Two uprights, 110 mm apart, form the spine of an indoor reception robot, and cables climb between them. Heights count from the foot: each upright stands on a plate with two M5 screws, 10 mm ahead of and behind its centre, is braced by an angle with two M5 at 158, carries chest frames on its outer side with M5 at 696 and 1,011, 10 mm ahead of and behind centre, and a shoulder yoke on its front with M5 at 1,052 and 1,092, and ends at 1,106 under a neck plate with the same two M5 as the foot. Frames and yoke must find their height without measuring, at 986 and 1,072; a visitor leaning on the chest screen bends each upright fore and aft with 26 N m, and 300 are needed a year.

Parts bolt to this upright on two faces and at many heights, which suits a slotted 20 x 40 aluminium profile. Slot nuts replace eight tapped holes, and the only work left is sawing to 1,106 mm, tapping and drilling.

The 40 mm side lies fore and aft, where the load acts. The section modulus there is about 2,500 mm³, so 26 N m gives 10 MPa.

The profile's two round ports lie 20 mm apart, just where the end screws come, and are tapped M5 to 19 mm at both ends.

Slot nuts slide, so they can't set a height. Three 4 mm holes for pins do that: two at 986 for the chest frames and one at 1,072 in the front groove for the yoke. The side holes run through the whole core, so a pin can enter from either side and one piece serves left and right.

CAD program (build123d, mm):

```python
"""Column."""

import functools
from build123d import *

BASE_Z = 70
BASE_T = 4
BASE_TOP = BASE_Z + BASE_T
PLATE = 3
COLUMN_X, COLUMN_W, COLUMN_TOP, COLUMN_TAP = 55, 20, 1180, 19  # 20 x 40 profile, slot 6
COLUMN_SIDE = COLUMN_X + COLUMN_W / 2
GROOVE_W, GROOVE_LIP, GROOVE_WIDE, GROOVE_STRAIGHT, GROOVE_DEEP = 6.2, 1.8, 11, 3.4, 6.5
DATUM_PIN, FRAME_PIN_Z, YOKE_PIN_Z = (4, 20), 1060, 1146  # pins in the columns set the heights of chest frames and yoke
YOKE_T = 5
PITCHES = {2: 0.4, 3: 0.5, 4: 0.7, 5: 0.8, 6: 1, 8: 1.25}
X, Y, Z = Vector(1, 0, 0), Vector(0, 1, 0), Vector(0, 0, 1)
UP, DOWN = (Align.CENTER, Align.CENTER, Align.MIN), (Align.CENTER, Align.CENTER, Align.MAX)
SIDES = (1, -1)


def at(point, way=Z, across=None):
    """A place whose z axis points that way."""
    way = Vector(way).normalized()
    return Plane(point, x_dir=across or (Y if abs(way.X) > 0.999 else X - way * way.X), z_dir=way).location


def holes(d, points):
    """Round holes in the open sketch."""
    with Locations(*points):
        Circle(d / 2, mode=Mode.SUBTRACT)


def drilled(d, depth, way, points):
    with Locations(*[at(p, way) for p in points]):
        Cylinder(d / 2, depth, align=UP, mode=Mode.SUBTRACT)


def outline(*points):
    with BuildSketch() as sketch:
        with BuildLine():
            Polyline(*points, close=True)
        make_face()
    return sketch.sketch


def column_section():
    half, cell = GROOVE_WIDE / 2, COLUMN_W / 2
    floor = half - (GROOVE_DEEP - GROOVE_STRAIGHT)
    groove = [(GROOVE_W / 2, 1), (GROOVE_W / 2, -GROOVE_LIP), (half, -GROOVE_LIP), (half, -GROOVE_STRAIGHT), (floor, -GROOVE_DEEP)]
    void = [(cell - GROOVE_LIP, cell - half - GROOVE_LIP), (cell - GROOVE_STRAIGHT - 1, cell - half - GROOVE_LIP), (floor - 0.5, GROOVE_DEEP - 0.2)]
    with BuildSketch() as section:
        RectangleRounded(COLUMN_W, 2 * COLUMN_W, 1.5)
        with Locations(*[Location((s * cell, y), -90 * s) for s in SIDES for y in (cell, -cell)], Location((0, COLUMN_W), 0), Location((0, -COLUMN_W), 180)):
            add(outline(*groove[::-1], *[(-x, y) for x, y in groove]), mode=Mode.SUBTRACT)
        half_void = void + [(-x, y) for x, y in void[::-1]]
        add(outline(*half_void, *[(-x, -y) for x, y in half_void]), mode=Mode.SUBTRACT)
        holes(5 - PITCHES[5], [(0, s * cell) for s in SIDES])
    return section.sketch


def datum_pins(side):
    """The outer ends of a column's pins, which stand in its grooves and reach through its cores."""
    return [at((side * (COLUMN_SIDE + PLATE), y * COLUMN_W / 2, FRAME_PIN_Z), side * X, Z) for y in SIDES] + [at((side * COLUMN_X, -COLUMN_W - YOKE_T, YOKE_PIN_Z), -Y, Z)]


COLUMN_PINS = [Pos(-COLUMN_X, 0, -BASE_TOP) * place for place in datum_pins(1)]


@functools.cache
def make_column():
    length = COLUMN_TOP - BASE_TOP
    with BuildPart() as column:
        extrude(column_section(), length, dir=Z)
        drilled(5, COLUMN_TAP, Z, [(0, s * COLUMN_W / 2, 0) for s in SIDES])
        drilled(5, COLUMN_TAP, -Z, [(0, s * COLUMN_W / 2, length) for s in SIDES])
        with Locations(*COLUMN_PINS):
            Cylinder(DATUM_PIN[0] / 2, DATUM_PIN[1] + 1, align=DOWN, mode=Mode.SUBTRACT)
    return column.part


result = make_column()
```
